- Stops dusty air from slipping round the filter of a small vacuum cleaner.
- The filter is a rigid block of 87 x 53 mm, with corners of 1 mm radius. It sits in a plastic well and leaves a gap of 2.1 mm all round.
- Datum: the filter's top face. The well has this gap from there down to a step 3.2 mm below.
- Air pulls upward through the filter with up to 2,500 Pa.
- The user lifts the filter out by hand every week or two, and the seal must come with it and go back without being lined up.
- Fine dry dust, room temperature.
- 50,000 a year, and spares.

The gap is even but both walls are moulded, so the seal has to take up their scatter with little force, or the filter becomes hard to pull. Soft foam does that. I make it 3 mm wide in the 2.1 mm gap, a squeeze of 30%.

It is also 3 mm high, so it fills the gap from the filter's top edge nearly down to the step. The pressure pushes on it with only 0.0025 × 2.1 × 280 = 1.5 N over the whole round, which the squeezed foam and its glue hold easily.

The shape is a closed frame, 93 x 59 mm outside and 87 x 53 mm inside, glued round the filter's sides so that it leaves with it. A strip wrapped round would be cheaper in foam, but its joint is a leak. Die cutting from 3 mm sheet gives the frame in one stroke, with 4 mm outer corners.

CAD program (OpenSCAD, mm):

```openscad
// Filter seal; z = 0 is its underside, 3 mm below the filter's top face.

$fn = 96;

SEAL = 3;
FILTER_SIZE = [87, 53];
CORNER_R = 1;
eps = 1;

module outline(size, r, out) {
    offset(r = r + out)
        square([size[0] - 2 * r, size[1] - 2 * r], center = true);
}

module foam_frame(size, r, thick = SEAL) {
    difference() {
        linear_extrude(height = thick)
            outline(size, r, SEAL);
        translate([0, 0, -eps])
            linear_extrude(height = thick + 2 * eps)
                outline(size, r, 0);
    }
}

foam_frame(FILTER_SIZE, CORNER_R);
```
